One echo altimeter must hang beside a horizontal steel frame tube, 324 mm in diameter, and look straight down past it. From the tube's axis, its mounting face is 60 mm up and its own axis 220 mm out. The altimeter weighs 1.1 kg and is up to 56 mm across; an M16 stud, 35 mm long, sticks up from its top and takes a nut. Design the support, which stands off the tube's side. On deck somebody will stand on it sooner or later, so allow 1 kN at its outer edge. The machine works in seawater, and we build a single one a year.

For one piece a year I start from stock that already has the shape: a length of 100 × 100 × 12 mm S355 angle, sawn to 80 mm and drilled in a jig. One leg is welded upright against the tube's side and the other stands out level, with the altimeter under it.

The tube's side is 162 mm from its axis, so the stud's hole lies 58 mm from the angle's heel, midway along its length. The altimeter's 28 mm radius then clears the upright leg by 18 mm. The hole is 17.5 mm for the M16 stud, and the 12 mm leg leaves 23 mm of stud for the nut.

The boot decides the strength: 1 kN at 88 mm from the upright leg, on 80 × 12²/6 mm³, gives 46 MPa.

CAD program (build123d, mm):

```python
"""Altimeter shelf, drawn upside down: x points out from the tube's side, y down and z along the tube.

The origin is at one end of the angle's heel, 162 mm out from the tube's axis and 72 mm above it.
"""

import math
from collections import namedtuple
from build123d import *

MAIN_D = 324
MAIN_Y = 670
THIN_T = 12
CLEAR_16 = 17.5
ALTIMETER_Y = 890
ANGLE_W = 100
ANGLE_L = 80
UPWARD, DOWNWARD = (Align.CENTER, Align.CENTER, Align.MIN), (Align.CENTER, Align.CENTER, Align.MAX)
Drilled = namedtuple("Drilled", "at along d depth tap pitch tap_depth", defaults=(0, 0, 0))
SHELF_HOLES = [Drilled((ALTIMETER_Y - MAIN_Y - MAIN_D / 2, 0, ANGLE_L / 2), (0, 1, 0), CLEAR_16, THIN_T + 1)]


def drill(holes):
    for hole in holes:
        with Locations(Plane(hole.at, z_dir=-Vector(hole.along))):
            Cylinder(hole.d / 2, hole.depth, align=DOWNWARD, mode=Mode.SUBTRACT)
            if hole.tap:
                Cylinder(hole.tap / 2, hole.tap_depth, align=DOWNWARD, mode=Mode.SUBTRACT)
        if hole.d < 26:
            with Locations(Plane(Vector(hole.at) + Vector(hole.along) * hole.depth, z_dir=hole.along)):
                Cone(hole.d / 2, 0, hole.d / 2 / math.tan(math.radians(59)), align=UPWARD, mode=Mode.SUBTRACT)


def outline(*corners):
    area = sum(a[0] * b[1] - a[1] * b[0] for a, b in zip(corners, corners[1:] + corners[:1]))
    Polygon(*(corners if area > 0 else corners[::-1]), align=None)


with BuildPart() as p:
    with BuildSketch():
        outline((0, 0), (ANGLE_W, 0), (ANGLE_W, THIN_T), (THIN_T, THIN_T), (THIN_T, ANGLE_W), (0, ANGLE_W))
    extrude(amount=ANGLE_L)
    drill(SHELF_HOLES)

result = p.part
```
